To put on a sprung cuff, the wearer draws it down by a webbing tab, with about 30 N. The tab is 2 mm thick and 17 mm wide, with a 6.2 mm hole. One M4 button-head screw, its head 7.6 mm across, has to hold the tab and also clamp the 2 mm metal band under it, through a 4.5 mm hole, to a tapped block. This piece goes between screw and tab: the band's joint must stay tight although webbing is soft, and the tab must not tear out. It is handled with sweaty hands in the rain. Each product has two, which makes 1,000 a year.

Webbing creeps, so a screw clamped on it would work loose. A 6 mm spigot therefore passes through the tab and stands on the band, and the screw's force runs through metal only.

The spigot is 1.7 mm long and the tab 2 mm thick, so the head squeezes the webbing by 0.3 mm. That head is 14 mm across and 1.5 mm thick. It grips a ring of 124 mm² and stays 1.5 mm inside the tab's edges, where the screw's own head would cover little more than the hole.

The bore is 4.3 mm for the M4 screw. The collar is turned and drilled from 14 mm bar. The 303 stainless chosen for it machines well, but the sulphur that makes it do so also lets salt sweat pit it. The bar must be changed to 316, which cuts more slowly but stands sweat, before the collar is made.

The model, in CadQuery:

```python
"""Tab collar. The screw clamps the band through it, and its head squeezes the tab."""

import cadquery as cq

PIN_HEAD_T = 1.5
COLLAR_D = 6
COLLAR_L = 1.7


def pin_section(d, length, head_d, head_t=PIN_HEAD_T):
    r, head = d / 2, head_d / 2
    return [(0, -head_t), (head - 0.5, -head_t), (head, 0.5 - head_t), (head, 0), (r, 0), (r, length - 0.3), (r - 0.3, length), (0, length)]


COLLAR_SECTION = pin_section(COLLAR_D, COLLAR_L, 14)

collar = (
    cq.Workplane("XZ")
    .polyline(COLLAR_SECTION)
    .close()
    .revolve(360, (0, 0), (0, 1))
    .cut(cq.Workplane("XY").circle(2.15).extrude(10, both=True))
)

result = collar
```
